Job: carry one end of a mower's switch panel from the tube cage.

The cage's hoop is 22 mm tube. Its top run is level, and its leg drops away at about 45° toward the panel end and outward. Put the datum where the two axes would meet, with x along the top run and z up. The tube is straight from x = 18.5 onward.

The panel's side face is vertical and parallel to the top run, 14 mm inboard of the hoop's axis. It takes two M6 screws, at x = −12, z = −56 and at x = 28, z = −40.

Someone leaning on the panel puts 150 N on this end, in any direction along the side face. The screws must be reached from outside. Weather: all of it. Quantity: 300 a year.

The hoop's inner side lies 11 mm from its axis and the panel 14 mm, so a flat 3 mm plate fills the gap exactly. It needs no bend: laser-cut S235, welded to the hoop.

The top edge stands 2 mm above the hoop's axis. The plate thus touches the tube along its innermost line, for nearly 40 mm of the straight run. The front edge slopes down much like the hoop's leg, with a 30 mm radius at the top corner.

From the weld's middle to the middle of the screws is 57 mm: 150 N × 57 mm = 8.6 N m. Over a 36 mm length of 3 mm plate that is 13 MPa.

Two plain 6.6 mm holes let the screws in from outside, so the threads belong in the panel. All other corners are rounded.

Laser cutting leaves sharp edges, and the front one stands up beside the panel, where a hand leans. All round the plate they are broken by 0.3 mm, on both faces, before it is welded on.

CAD program (OpenSCAD, mm):

```openscad
// Panel bracket. x and z are the mower's, with the brief's datum at x = 110, z = 612; y is the plate's own.
//
// The face at y = 0 touches the hoop, whose axis is at y = 11; the panel lies against the other face, at y = -3.

$fn = 96;

CLEAR_6 = 6.6;  // clearance hole
EDGE_BREAK = 0.3;  // on the cut edges of sheet that a hand meets
HOOP_Z = 612;
HANGER_T = 3;
PANEL_SCREWS = [[98, 556], [138, 572]];
BRACKET_NOSE = [[110, HOOP_Z + 2, 30], [66, 566, 8], [84, 540, 8]];

top = HOOP_Z + 2;
eps = 0.01;

// Direction of the line from a to b.
function heading(a, b) = atan2(b[1] - a[1], b[0] - a[0]);

// Points round convex, anticlockwise corners (x, y, radius), moved in by inset.
function outline(corners, inset = 0) = [
    for (k = [0 : len(corners) - 1])
        let (
            n = len(corners),
            here = corners[k],
            before = heading(corners[(k + n - 1) % n], here),
            after = heading(here, corners[(k + 1) % n]),
            turn = (after - before + 360) % 360,
            start = before - 90,
            middle = start + turn / 2,
            centre = [here[0], here[1]] - here[2] / cos(turn / 2) * [cos(middle), sin(middle)],
            steps = ceil($fn * turn / 360)
        )
        for (i = [0 : steps])
            let (a = start + turn * i / steps)
            centre + (here[2] - inset) * [cos(a), sin(a)]
];

// A plate with both faces chamfered round the outside.
module plate(corners, thickness, chamfer) {
    hull() {
        linear_extrude(thickness)
            polygon(outline(corners, chamfer));
        translate([0, 0, chamfer])
            linear_extrude(thickness - 2 * chamfer)
                polygon(outline(corners));
    }
}

module panel_bracket() {
    rotate([90, 0, 0])
        difference() {
            // round both faces, not the holes
            plate(concat([[168, top, 4]], BRACKET_NOSE, [[156, 556, 8]]), HANGER_T, EDGE_BREAK);
            for (p = PANEL_SCREWS)
                translate([p[0], p[1], -eps])
                    cylinder(d = CLEAR_6, h = HANGER_T + 2 * eps);
        }
}

panel_bracket();
```
